This is the back of a mains-powered sensor box that hangs under an outdoor lamp. It must be possible to open the box for repair, and the joint has to reach IP44.

Millimetres, x right, y up, z forward. The front half ends at z = −32, with an outline of 71 × 65 centred on y = −63.5 and a neck 34 wide up to y = −12. Its tongue is 0.9 thick, 1.5 long and 1.3 inside the outline; it presses on a sponge cord, 1.5 × 1.5, that wants squeezing to 1.

A circuit board, 63 × 57 × 1.6, rests with its front on bosses at z = −33 and has solder ends 1 to 2 long behind. Tapping screws, 2.9 × 13 with 5.5 heads and nylon washers, go through it at (±27.5, −39) and (±27.5, −88).

Behind the box, a cable gland comes as near as z = −41.7. Yearly quantity 100,000.

A shallow tray with the circuit board clamped inside does the job, moulded in polycarbonate V0 for the mains. Its back lies at z = −39, which leaves 2.7 mm to the cable gland.

The rim carries a groove 1.5 mm wide between two 1.1 mm walls. It is 2.5 mm deep: the tongue takes 1.5 mm, and the cord keeps 1 mm, a squeeze of one third. Nothing is glued, so the box opens again once the cable gland is out of the way.

Four posts rise to z = −34.6 and press the board against the front half's bosses. The same four screws thus hold board and shell. They sit in recesses 2.7 mm deep, and 1.7 mm of plastic remains under each washer.

The floor is 2.2 mm thick and lies 2.2 mm behind the board, room for the solder ends. The inside is 63.6 × 57.6 mm at the rim, so the board drops in with about 0.3 mm a side. The rear edges are rounded to 3.8 mm.

The model, in FreeCAD:

```python
"""Sensor rear."""

import math

import FreeCAD as App
import Part
from FreeCAD import Vector

DRAFT_PLASTIC = 1.5
NECK_W = 34
NECK_TOP = -12
BOX_W, BOX_TOP, BOX_BOTTOM, BOX_R = 71, -31, -96, 4.5
BOX_H, BOX_Y = BOX_TOP - BOX_BOTTOM, (BOX_TOP + BOX_BOTTOM) / 2
SEAM_Z = -32
REAR_Z = -39
BOX_WALL = 2.2
LAP_H = 1.5
LIP_T = 1.1
GROOVE_W = 1.5
BOX_SEAL_FITTED = 1
PCB_Z = -33
PCB_T = 1.6
BOX_SCREWS = [(sx * 27.5, BOX_Y + sy * 24.5) for sx in (-1, 1) for sy in (-1, 1)]
HEAD_SINK = 2.7


def narrowed(r, z0, z1, draft):
    """The radius left at z1 of a radius r at z0."""
    return r - abs(z1 - z0) * math.tan(math.radians(draft))


def post(r, z0, z1, draft=0, angle=360):
    """A round post, or a sector of one, that narrows by its draft from z0 to z1."""
    base, height = Vector(0, 0, min(z0, z1)), abs(z1 - z0)
    if not draft:
        return Part.makeCylinder(r, height, base, Vector(0, 0, 1), angle)
    r_low, r_high = r, narrowed(r, z0, z1, draft)
    if z1 < z0:
        r_low, r_high = r_high, r_low
    return Part.makeCone(r_low, r_high, height, base, Vector(0, 0, 1), angle)


def slab(w, h, r, z0, z1, draft=0, at=(0, 0)):
    """A rounded rectangle that narrows by its draft from z0 to z1."""
    x, y = w / 2 - r, h / 2 - r  # centres of the corners
    r1 = narrowed(r, z0, z1, draft)
    across = Part.Face(Part.makePolygon([
        Vector(-x - r, -y, z0),
        Vector(x + r, -y, z0),
        Vector(x + r1, -y, z1),
        Vector(-x - r1, -y, z1),
        Vector(-x - r, -y, z0),
    ])).extrude(Vector(0, 2 * y, 0))
    along = Part.Face(Part.makePolygon([
        Vector(-x, -y - r, z0),
        Vector(-x, y + r, z0),
        Vector(-x, y + r1, z1),
        Vector(-x, -y - r1, z1),
        Vector(-x, -y - r, z0),
    ])).extrude(Vector(2 * x, 0, 0))
    corners = []
    for turn, cx, cy in ((0, x, y), (90, -x, y), (180, -x, -y), (270, x, -y)):
        corner = post(r, z0, z1, draft, 90)
        corner.rotate(Vector(0, 0, 0), Vector(0, 0, 1), turn)
        corner.translate(Vector(cx, cy, 0))
        corners.append(corner)
    solid = across.multiFuse([along] + corners).removeSplitter()
    return solid.translated(Vector(at[0], at[1], 0))


def posts(places, d, z0, z1, draft=0):
    """Round posts or holes that narrow by their draft from z0 to z1."""
    return [post(d / 2, z0, z1, draft).translated(Vector(x, y, 0)) for x, y in places]


def round_end(shape, z, r):
    """Fillet the edges that lie at height z."""
    edges = [e for e in shape.Edges if all(abs(v.Z - z) < 1e-5 for v in e.Vertexes)]
    return shape.makeFillet(r, edges)


def sensor_outline(inset, z0, z1, draft=0, edge_r=0):
    """Box and neck, so far inside the seam's outline."""
    neck_h = NECK_TOP - BOX_Y
    box = slab(BOX_W - 2 * inset, BOX_H - 2 * inset, BOX_R - inset, z0, z1, draft, (0, BOX_Y))
    neck = slab(NECK_W - 2 * inset, neck_h - 2 * inset, BOX_R - inset, z0, z1, draft, (0, BOX_Y + neck_h / 2))
    if edge_r:
        box = round_end(box, z1, edge_r)
        neck = round_end(neck, z1, edge_r)
    return box.fuse(neck).removeSplitter()


def sensor_rear_body(inset):
    return sensor_outline(inset, SEAM_Z, REAR_Z + inset, DRAFT_PLASTIC, 3.8 - inset)


def seam_band(outer, inner, z0, z1):
    """A band along the seam, between two insets."""
    return sensor_outline(outer, z0, z1).cut(sensor_outline(inner, z0, z1))


floor = REAR_Z + BOX_WALL
result = (
    sensor_rear_body(0)
    .cut(sensor_outline(2 * LIP_T + GROOVE_W, SEAM_Z, floor, 1))
    .cut(seam_band(LIP_T, LIP_T + GROOVE_W, SEAM_Z, SEAM_Z - LAP_H - BOX_SEAL_FITTED))
    .fuse(posts(BOX_SCREWS, 10, floor - 0.5, PCB_Z - PCB_T, 3))
    .cut(posts(BOX_SCREWS, 6.5, REAR_Z, REAR_Z + HEAD_SINK, 2))
    .cut(posts(BOX_SCREWS, 3.2, REAR_Z, SEAM_Z))
    .removeSplitter()
)
Part.show(result)
```
